- Closes the hatch in a robot's lower arm, behind which the encoder batteries are changed. A dealer opens it with a hex key.
- Hatch: 72 x 94 mm, R8 corners, in an aluminium casting.
- Round it lies a flat machined pad, about 102 x 122 mm, on the same centre.
- Four M4 threads at ±43 mm across and ±52 mm along.
- The arm swings at up to 190 degrees/s, so low mass is welcome. No load but knocks; spatter and dust.
- One in each robot, 1,500 a year.

This is a plain lid, and I keep it one: a flat plate cut by laser, with four holes and no folds.

At 100 x 120 mm it stays about 1 mm inside the pad's edge, so nothing overhangs to catch a sleeve or a cable. It covers the hatch by 14 mm at the sides and 13 mm at the ends, and the screws stand in that border.

I choose 5052 aluminium, 3 mm thick. It weighs about 10 x 12 x 0.3 cm x 2.7 = 97 g, where steel of half the thickness would weigh 141 g and bend more easily between screws 104 mm apart. The holes are 4.5 mm, which gives the M4 screws a quarter of a millimetre all round. The corners have a 7 mm radius, to stay within the pad's rounded ones.

The model, in CadQuery:

```python
"""Arm panel."""

import cadquery as cq

CLEARANCE = {3: 3.4, 4: 4.5, 5: 5.5, 6: 6.6, 8: 9, 10: 11}
PANEL_W, PANEL_H, PANEL_T = 100, 120, 3
PANEL_SCREWS = [(x, y) for x in (-43, 43) for y in (-52, 52)]

result = (
    cq.Workplane("XY")
    .box(PANEL_W, PANEL_H, PANEL_T, centered=(True, True, False))
    .edges("|Z")
    .fillet(7)
    .faces(">Z")
    .workplane(origin=(0, 0, PANEL_T))
    .pushPoints(PANEL_SCREWS)
    .hole(CLEARANCE[4])
)
```
